- Three of these hold the plastic ring round a thruster's propeller at its centre; 720 a year.
- Radii are from the thruster's axis.
- Inner end: a flat on the aluminium neck at radius 10.75, 4.7 mm wide, with an M2.5 tapped hole in its middle. A thin plastic wall, which nothing may touch, begins at radius 6.5.
- Outer end: the ring has a reamed 4 mm hole from radius 20.75 to 27.75, with a recess for a screw head beyond.
- Knocks on the ring put up to 100 N along one spoke and about 0.3 N m of bending at its foot.
- It stands in the propeller's inflow, in salt water.

If the screw clamped the plastic ring, creep would loosen it. So the spoke is a steel sleeve that reaches from the neck's flat to the floor of the ring's recess, and the screw squeezes metal on metal.

I turn and drill it from cold-drawn 316 bar and face it to length. It is 17 long and 3.98 across, a push fit in the reamed hole, and still fits on the flat. Three such fits round the ring centre it. The 2.7 bore passes an M2.5 screw.

The chamfered foot is the weakest section, with 5.0 mm² and a modulus of 3.6 mm³. The knock gives 100 / 5.0 + 300 / 3.6 = 103 MPa. The screw, tightened to 0.3 N m, squeezes the foot with about 300 / (0.2 x 2.5) = 600 N, or 120 MPa, which keeps it shut on the flat. Together they make 223 MPa. Annealed 316 yields at about 205, so the bar must be cold-drawn, with a yield of at least 350 MPa.

An M2.5 x 20 screw then has 3 of thread in the neck and stops about 1.3 short of the thin wall. A small chamfer starts the spoke in its hole.

The part in CadQuery (millimetres):

```python
"""Duct spoke. z runs outward from its foot, which stands at radius 10.75."""

import cadquery as cq

SPOKE_D = 4
SPOKE_BORE = 2.7
SPOKE_L = 17
SPOKE = [(SPOKE_D - 0.3, 0), (SPOKE_D - 0.02, 0.4), (SPOKE_D - 0.02, SPOKE_L)]

outline = [(d / 2, z) for d, z in SPOKE]

result = (
    cq.Workplane("XZ")
    .polyline([(0, 0), *outline, (0, SPOKE_L)])
    .close()
    .revolve(360, (0, 0, 0), (0, 1, 0))
    .cut(cq.Workplane("XY").circle(SPOKE_BORE / 2).extrude(SPOKE_L))
)
```
